- Holds two forward-looking camera boards on the front of a field robot's box.
- Datum: x across from the middle, z above the ground.
- It lies against two upright members, centred on x = ±37.5 and 15 mm wide. Each has a slot for M3 nuts at any height.
- Free room: x = ±45, z = 238 to 330. Leads leave the box just below.
- Each board is 25 x 24 mm, with 2.3 mm holes at x = ±10.5, y = -10 and 2.5 from its centre. At its +y edge a ribbon socket stands out 2.5 mm at the back.
- Each ribbon is 16 mm wide, and goes straight back into the box past the socket's edge.
- Load: the boards' 3 g each, and shaking. Sun, dust.
- Ten a year.

The boards cannot lie flat, because their sockets stand out at the back. So each rests on four bosses, 3 mm high, which leaves 0.5 mm behind the socket. A plate with small bosses is quickly printed in black PA12, and 2.2 mm tapping screws hold in its 1.7 mm holes without inserts.

The plate is 88 x 72 mm and 3 mm thick, from z = 242 to 314. Four M3 screws at x = ±37.5, z = 249 and 303, fix it to the uprights.

The boards sit side by side at x = -21 and 19. One is turned by a quarter, so its ribbon slot stands upright in the gap between them; the other's slot lies above its board. Both slots are 20 mm past their board's centre, beyond the socket's edge, and measure 20 x 3 mm. The ribbon has 2 mm to spare at each side and room for its bend.

The model, in CadQuery:

```python
"""Camera panel, drawn lying down: y is the brief's z, the height above the ground, and z points forward from the uprights' front."""

import cadquery as cq

PROFILE = 15
BOX_W = 90
RAIL_X = (BOX_W - PROFILE) / 2
PANEL_T = 3
CAMERA_PANEL_W, CAMERA_PANEL_ZS, CAMERA_SCREW_ZS, CAMERA_BOSS = 88, (242, 314), (249, 303), 3
CAMERAS = [(-21, 282, -90), (19, 285, 0)]
CAMERA_HOLES = [(x, y) for x in (-10.5, 10.5) for y in (-10, 2.5)]
RIBBON_W, RIBBON_SLOT = 16, 20
M3_CLEAR = 3.4
PILOT_SMALL = 1.7

CAMERA_SCREWS = [(x, z) for x in (-RAIL_X, RAIL_X) for z in CAMERA_SCREW_ZS]

low, high = CAMERA_PANEL_ZS
plate = (
    cq.Workplane("XY")
    .center(0, (low + high) / 2)
    .rect(CAMERA_PANEL_W, high - low)
    .extrude(PANEL_T)
    .edges("|Z")
    .fillet(2)
)
screws = cq.Workplane("XY").pushPoints(CAMERA_SCREWS).circle(M3_CLEAR / 2).extrude(PANEL_T)
plate = plate.cut(screws)

for x, z, turn in CAMERAS:
    seat = cq.Workplane("XY", origin=(x, z, 0)).transformed(rotate=(0, 0, turn))
    ribbon = seat.pushPoints([(0, RIBBON_SLOT)]).slot2D(RIBBON_W + 4, 3).extrude(PANEL_T)
    bosses = seat.pushPoints(CAMERA_HOLES).circle(5.4 / 2).extrude(PANEL_T + CAMERA_BOSS)
    pilots = seat.pushPoints(CAMERA_HOLES).circle(PILOT_SMALL / 2).extrude(PANEL_T + CAMERA_BOSS)
    plate = plate.cut(ribbon).union(bosses).cut(pilots)

result = plate
```
